- Leads heat from two chips of a server drive into its aluminium cover.
- Datum: middle of the drive's front face; x right, y rear.
- Controller: 19 x 19 mm at (12, 86), 7 W.
- Power module: 9 x 9 mm at (-8, 86), 0.9 W.
- Both chip tops lie level, 0.85 mm below the cover's flat ceiling. Castings and solder make this gap vary.
- The chips' solder balls must not be overloaded when the cover is screwed down.
- It is fitted to the cover by hand or machine before closing, and must stay there upside down.
- One in each drive, 200,000 a year.

Because both chips are equally high, one piece serves them: 34 x 19 mm, from the module's left edge to the controller's right edge. One piece is also quicker to place than two.

The material is a very soft filled silicone sheet of 3 W/m K, which clings to the cover by its own tack. Paste would not fill 0.85 mm reliably, and a hard pad would press on the solder balls.

The sheet is 1.2 mm thick. In the nominal gap it is squeezed by 0.35 mm, or 29%, so it still touches if the gap opens by less than that. The controller's heat costs 7 x 0.00085 / (3 x 0.000361) = 5.5 K across it.

A steel-rule die cuts the outline, so the corners have a 1 mm radius.

The model, in OpenSCAD:

```openscad
/*
Controller thermal pad.

Drawn about its own middle, with its underside at z = 0; in the drive its middle lies at x 4.5, y 86.
*/

$fn = 96;

EDGE_X = 12;
CONTROLLER_AT = [EDGE_X, 86];
CONTROLLER_W = 19;
CORE_MODULE_AT = [-8, CONTROLLER_AT[1]];
CORE_MODULE_W = 9;  // as high as the controller, whose pad it shares
CONTROLLER_PAD_T = 1.2;
PAD_CORNER = 1;
HOT_X = [CORE_MODULE_AT[0] - CORE_MODULE_W / 2, CONTROLLER_AT[0] + CONTROLLER_W / 2];
HOT_W = HOT_X[1] - HOT_X[0];

module rounded_plate(w, l, h, radius) {
    linear_extrude(height = h)
        offset(r = radius)
            square([w - 2 * radius, l - 2 * radius], center = true);
}

rounded_plate(HOT_W, CONTROLLER_W, CONTROLLER_PAD_T, PAD_CORNER);
```
